- 100,000 a year, for a pupil-built robot used indoors.
- Job: the left side rail, which ties the front of the chassis to the rear.
- Datum: the axis of the foremost pin, which lies across the robot.
- Pins enter from the inner side at 0, 16, 96 and 112 mm rearward, all at one height. Each needs a 4.9 mm bore, 7.8 mm between faces, with 6.2 x 0.8 mm counterbores.
- On top sit two studded blocks, their feet 3.8 mm above the datum. They clip over 4.9 mm studs at 20 to 44 mm and at 52 to 92 mm, every 8 mm.
- Load: the front axle's share of the weight, at most 3.5 N, bends the rail upright.
- It must come apart by hand.

This rail must take pins from the side and blocks from above, so I make it a studded brick with cross holes. Sixteen studs give 127.8 mm and put fifteen holes between them, which covers all four pins.

ABS is moulded into a box that is open below, with 1.5 mm walls and a 1.2 mm roof. At 9.6 mm high it is deepest in the direction of the load. Each hole runs through a 6.8 mm tube inside, so the pin has support over the full width and the walls stay thin.

The brick draws toward its studs. Two combs of side pins form the holes and meet in the middle. Inside corners have 0.5 mm coves. Posts of 3.2 mm under the holes let the foot clip onto other studs.

CAD program (CadQuery, mm):

```python
"""Brick 16: the foremost pin's axis is the z axis, x runs rearward, and the studs point up along y."""

import math
import cadquery as cq

PITCH = 8
DRAFT = 0.6
SLOPE = math.tan(math.radians(DRAFT))
HOLE = 4.9  # pin hole of the kit's standard
RECESS, RECESS_DEPTH = 6.2, 0.8  # counterbore for a pin's collar and lip
BEAM_H = 7.8
BRICK_H = 9.6
BRICK_WALL = 1.5
BRICK_ROOF = 1.2
HOLE_BOSS = 6.8  # outside diameter of the tube round each pin hole
BRICK_COVE = 0.5  # in the corners inside a brick
BRICK_FOOT = 5.8  # a brick's holes above its foot
STUD, STUD_H, STUD_BORE = 4.9, 1.7, 3.1
POST = 3.2


def turned(points):
    """A solid turned about z from (radius, z) points."""
    return cq.Workplane("XZ").polyline(points).close().revolve(360, (0, 0, 0), (0, 1, 0))


def pin_hole(height=BEAM_H):
    """The room of a pin hole with both counterbores, about z = 0."""
    h, step = height / 2 + 0.2, height / 2 - RECESS_DEPTH
    half = [(HOLE / 2 + step * SLOPE, step), (RECESS / 2 - 0.05, step), (RECESS / 2, h), (0, h)]
    return turned([*((r, -z) for r, z in reversed(half)), (HOLE / 2, 0), *half])


def stud(bore=0):
    r = STUD / 2
    return turned([(bore / 2, 0), (r, 0), (r, STUD_H - 0.2), (r - 0.2, STUD_H), (bore / 2, STUD_H)])


count = 16

length, middle = count * PITCH - 0.2, (count / 2 - 1) * PITCH
holes = [(PITCH * k, 0) for k in range(count - 1)]
foot = cq.Plane(origin=(middle, -BRICK_FOOT, 0), xDir=(1, 0, 0), normal=(0, 1, 0))

boss = HOLE_BOSS / 2
tube = (
    cq.Workplane("XY")
    .moveTo(-boss, 3)
    .lineTo(-boss, 0)
    .threePointArc((0, -boss), (boss, 0))
    .lineTo(boss, 3)
    .close()
    .extrude(BEAM_H, both=True)
    .val()
)
tubes = cq.Workplane("XY").pushPoints(holes).eachpoint(lambda loc: tube.moved(loc), True)
posts = cq.Workplane(foot).rarray(PITCH, PITCH, count - 1, 1).circle(POST / 2).extrude(3)

room = (
    cq.Workplane(foot)
    .rect(length - 2 * BRICK_WALL, BEAM_H - 2 * BRICK_WALL + 0.02)
    .extrude(BRICK_H - BRICK_ROOF, taper=DRAFT)
    .cut(tubes)
    .edges()
    .filter(lambda e: e.Center().y > 1 - BRICK_FOOT and (abs(e.Center().z) > 1 or e.Center().y > 1))
    .fillet(BRICK_COVE)
    .cut(posts)
)

one_stud = stud(STUD_BORE).val()
studs = (
    cq.Workplane(foot)
    .workplane(offset=BRICK_H)
    .rarray(PITCH, PITCH, count, 1)
    .eachpoint(lambda loc: one_stud.moved(loc), True)
)
one_hole = pin_hole().val()
pin_holes = cq.Workplane("XY").pushPoints(holes).eachpoint(lambda loc: one_hole.moved(loc), True)

result = (
    cq.Workplane(foot)
    .rect(length, BEAM_H)
    .extrude(BRICK_H, taper=DRAFT)
    .cut(room)
    .union(studs)
    .cut(pin_holes)
)
```
